Floor of the welded frame of a small driverless carrier. Datum: vehicle middle, x sideways, y rearward, heights from the floor.
- Standing on it at height 30: four 25 mm square posts at (±202.5, ±102.5); two cross walls at y = ±115 to ±118; two pivot brackets, x = ±109 to ±171, y = 118 to 135, each loaded with up to 740 N; two nose cheeks that start at (±156, -118) and run forward.
- Two upright stop rods at (±112, -80), each held by an M6 screw from below.
- Drive wheels, 150 mm across, axle at y = 0, height 75. Wheel, hub and arm lie outside x = ±136; wheel and hub must come off sideways.
- Skin: inner faces at x = ±223, lower edge at height 25, M5 screws from outside at y = ±125, height 54. The floor may not hang below that edge.
- Castors swing beyond y = ±190.
- Floors mopped wet. 50 a year.

One sheet can join posts, walls and brackets and also reach up to the skin's screws. I cut it from 4 mm 304, which welds to the frame and needs no paint over a wet floor. With its top at 30, the underside is at 26, 1 mm above the skin's edge.

Each wheel opening starts at x = 128, 8 inside the arm, and spans y = ±80, 5 clear of the tyre. It runs right out through the side, because a closed rim would trap wheel and drive. Its inner corners have a radius of 10.

That leaves four ears, each 57 long, folded up 45 high with their outer faces at 223, where the skin rests on them. Each has a 7 mm hole for an M5 weld nut, 28 above the underside and so well clear of the fold. The tray ends at y = ±137, just beyond the pivot brackets' feet. Two 6.6 holes take the rods' screws.

The part in FreeCAD (millimetres):

```python
"""Base tray. Origin: the vehicle's middle, on the tray's underside, 26 above the ground."""

import FreeCAD as App
import Part
from FreeCAD import Vector
from math import sqrt

WIDTH = 450
SHELL_T = 2
SKIRT_SCREW_Y, SKIRT_SCREW_Z = 125, 54
TRAY_Z, TRAY_T, TRAY_HALF, TRAY_SIDE_H = 26, 4, 137, 45
TRAY_X = WIDTH / 2 - SHELL_T
WELL_X, WELL_HALF = 128, 80  # wheel openings
ROD_X = 112
ROD_Y = -80
CLEAR = {3: 3.4, 4: 4.5, 5: 5.5, 6: 6.6}
WELD_HOLE = {4: 6, 5: 7}
UP = Vector(0, 0, 1)


def pair(pitch, y=0):
    return [(-pitch / 2, y), (pitch / 2, y)]


def fold(edge, outward, rise, length, high, t):
    """A flange folded square at an inside radius of t. edge: the middle of the flat's edge, on its outer face."""
    along = outward.cross(rise)
    start = edge - along * (length / 2)

    def at(x, y):
        return start + outward * x + rise * y

    c = sqrt(0.5)
    section = Part.Wire([
        Part.Arc(at(0, 0), at(2 * t * c, 2 * t * (1 - c)), at(2 * t, 2 * t)).toShape(),
        Part.LineSegment(at(2 * t, 2 * t), at(2 * t, high)).toShape(),
        Part.LineSegment(at(2 * t, high), at(t, high)).toShape(),
        Part.LineSegment(at(t, high), at(t, 2 * t)).toShape(),
        Part.Arc(at(t, 2 * t), at(t * c, t * (2 - c)), at(0, t)).toShape(),
        Part.LineSegment(at(0, t), at(0, 0)).toShape(),
    ])
    return Part.Face(section).extrude(along * length)


def holes(piece, points, into, d, depth):
    """Holes of diameter d that go from the points into the piece."""
    return piece.cut([Part.makeCylinder(d / 2, depth, p, into) for p in points])


flat = TRAY_X - 2 * TRAY_T
tray = Part.makeBox(2 * flat, 2 * TRAY_HALF, TRAY_T, Vector(-flat, -TRAY_HALF, 0))
tray = tray.multiFuse([
    fold(Vector(s * flat, 0, 0), Vector(s, 0, 0), UP, 2 * TRAY_HALF, TRAY_SIDE_H, TRAY_T)
    for s in (1, -1)
]).removeSplitter()

# the wheel openings run out through the sides, so that wheel and drive unit come off outward
well = TRAY_X - WELL_X
for x, y in pair(2 * TRAY_X):
    opening = Part.makeBox(2 * well, 2 * WELL_HALF, TRAY_SIDE_H, Vector(x - well, y - WELL_HALF, 0))
    opening = opening.makeFillet(10, [e for e in opening.Edges if e.BoundBox.ZLength > TRAY_SIDE_H / 2])
    tray = tray.cut(opening)

tray = holes(tray, [Vector(x, y, TRAY_T) for x, y in pair(2 * ROD_X, ROD_Y)],
             Vector(0, 0, -1), CLEAR[6], TRAY_T)
tray = holes(tray, [Vector(TRAY_X, y, z) for y, z in pair(2 * SKIRT_SCREW_Y, SKIRT_SCREW_Z - TRAY_Z)],
             Vector(-1, 0, 0), WELD_HOLE[5], 2 * TRAY_X)

result = tray
Part.show(result)
```
